- Closes the front end of a lifting fork's deck, a downward-open channel of 5 mm steel sheet.
- Datum: the fork's centreline and the floor, fork lowered.
- Channel: 300 mm wide outside, from 92 to 150 mm high, bends with 6 mm inside radius. The closing piece is welded to its end.
- Two distance sensors inside look forward past it. Their 8 mm lenses sit at ±139 mm, 126 mm high, about 30 mm back.
- A rubber safety edge hangs under the lower rim and stands 10 mm out in front. Its 2 mm carrier, from 92 to 108 mm high, lies on the front and runs back along both sides of the channel, over the seam. In front it has 4.5 mm holes at ±90 mm, 100 mm high.
- Takes knocks from parked trolleys. A lifted trolley, up to 2950 N, lies with a flat plate on the deck and on this piece's upper edge.
- 150 a year, painted with the fork.

This is a flat end plate, laser-cut from 5 mm S235, the channel's own thickness, so both sides of the seam take the same heat. Five millimetres also give the two M4 threads for the safety edge about seven turns, so no nuts are needed behind a closed end.

The outline follows the channel: 300 x 58 mm, with top corners of 11 mm radius, which is the bend's 6 mm plus the sheet. The seam is welded inside the channel, from below, with a 3 mm fillet. It leaves out the 20 mm beside each sensor's slot, since the slots reach out to the line of the channel's inner face. No bead stands up outside, where a lifted trolley's plate lies on the seam and the safety edge's carrier against it; one ground flush there, on square edges, would lose most of its weld. Even the trolley's whole 2950 N on the upper edge, 278 x 5 mm, would press it with only 2 N/mm². Only the safety edge, its carrier and their screws stand proud.

In front of each sensor is a rounded slot, 12 mm wide and 20 mm high. It leaves 2 mm beside the 8 mm lens and 6 mm above and below. Slots and threads are finished before welding, the threads in a jig.

The part in build123d (millimetres):

```python
"""Fork tip. Closes the deck's channel and carries the safety edge across it.

y = 0 is the fork's centreline and z = 0 the floor, fork lowered. The front faces -x and lies at x = -789.
"""

import math
from build123d import *

X = Vector(1, 0, 0)
Y = Vector(0, 1, 0)
SIDES = (-1, 1)
FORK_L = 720  # the tip lies 170 beyond the trolley's centre of mass, so that it takes 3.7 m/s2 to tip it, and the brake gives 1.8 at most
FORK_W, FORK_T, FORK_TOP, FORK_LOW, FORK_BEND = 300, 5, 150, 92, 6
EDGE_CARRIER = (2, 16)
EDGE_SCREW_X, EDGE_SCREW_Y = range(-740, -109, 210), 90
BACKREST_X = -69
FORK_TIP = BACKREST_X - FORK_L
EYE_SIZE, EYE_Z = (32, 20, 12), FORK_TOP - 24
EYE_BACK, EYE_WINDOW = 45, (12, 20)  # the tip's sensors stand back, so that a key reaches their screws


def tan(degrees):
    return math.tan(math.radians(degrees))


def end(x):
    """Sketch plane with y and z."""
    return Plane((x, 0, 0), x_dir=Y, z_dir=X)


def facing(way, points):
    """Places whose z axis points that way: a screw's head looks along it."""
    return [Plane(point, z_dir=way).location for point in points]


def sunk(places, depth):
    return [place * Pos(0, 0, -depth) for place in places]


def around(middle, size):
    return middle - size / 2, middle + size / 2


def outline(plane, points):
    """A closed sketch through corners (a, b) or (a, b, size): a positive size rounds the corner, a negative one chamfers it."""
    at = [Vector(p[0], p[1]) for p in points]
    turns = []
    for k, point in enumerate(points):
        size = point[2] if len(point) > 2 else 0
        come, go = (at[k] - at[k - 1]).normalized(), (at[(k + 1) % len(at)] - at[k]).normalized()
        back = size * tan(come.get_angle(go) / 2) if size > 0 else -size
        turns.append((at[k] - come * back, at[k] + go * back, come, size))
    with BuildSketch(plane) as sketch:
        with BuildLine():
            for k, (start, stop, come, size) in enumerate(turns):
                if (start - turns[k - 1][1]).length > 1e-6:
                    Line(turns[k - 1][1], start)
                if size > 0:
                    TangentArc(start, stop, tangent=come)
                elif size < 0:
                    Line(start, stop)
        make_face()
    return sketch.sketch


def oblong(plane, a, b, radius=0):
    """A rectangle from a[0] to a[1] and from b[0] to b[1]."""
    return outline(plane, [(a[0], b[0], radius), (a[1], b[0], radius), (a[1], b[1], radius), (a[0], b[1], radius)])


CUT = Mode.SUBTRACT


def drill(places, d, depth, point=False):
    with Locations(*places):
        Cylinder(d / 2, depth, align=(Align.CENTER, Align.CENTER, Align.MAX), mode=CUT)
    if point:
        countersink(sunk(places, depth), d, 118)


def countersink(places, d, angle=90):
    with Locations(*places):
        Cone(0, d / 2, d / 2 / tan(angle / 2), align=(Align.CENTER, Align.CENTER, Align.MAX), mode=CUT)


TIP_EYES = [Plane((FORK_TIP + EYE_BACK, s * (FORK_W / 2 - FORK_T), EYE_Z), x_dir=-X, z_dir=-Y * s).location for s in SIDES]
EDGE_SCREWS = [*(place for s in SIDES for place in facing(Y * s, [(x, s * (FORK_W / 2 + EDGE_CARRIER[0]), FORK_LOW + EDGE_CARRIER[1] / 2) for x in EDGE_SCREW_X])),
               *facing(-X, [(FORK_TIP - EDGE_CARRIER[0], s * EDGE_SCREW_Y, FORK_LOW + EDGE_CARRIER[1] / 2) for s in SIDES])]

half, corner = FORK_W / 2, FORK_BEND + FORK_T
with BuildPart() as tip:
    extrude(outline(end(FORK_TIP), [(-half, FORK_LOW), (half, FORK_LOW), (half, FORK_TOP, corner), (-half, FORK_TOP, corner)]), FORK_T, dir=X)
    for eye in TIP_EYES:
        extrude(oblong(end(FORK_TIP), around((eye * Pos(0, 0, EYE_SIZE[2] / 2)).position.Y, EYE_WINDOW[0]), around(EYE_Z, EYE_WINDOW[1]), EYE_WINDOW[0] / 2), FORK_T, dir=X, mode=CUT)
    drill(sunk(EDGE_SCREWS[-2:], EDGE_CARRIER[0]), 4, FORK_T)

result = tip.part
```
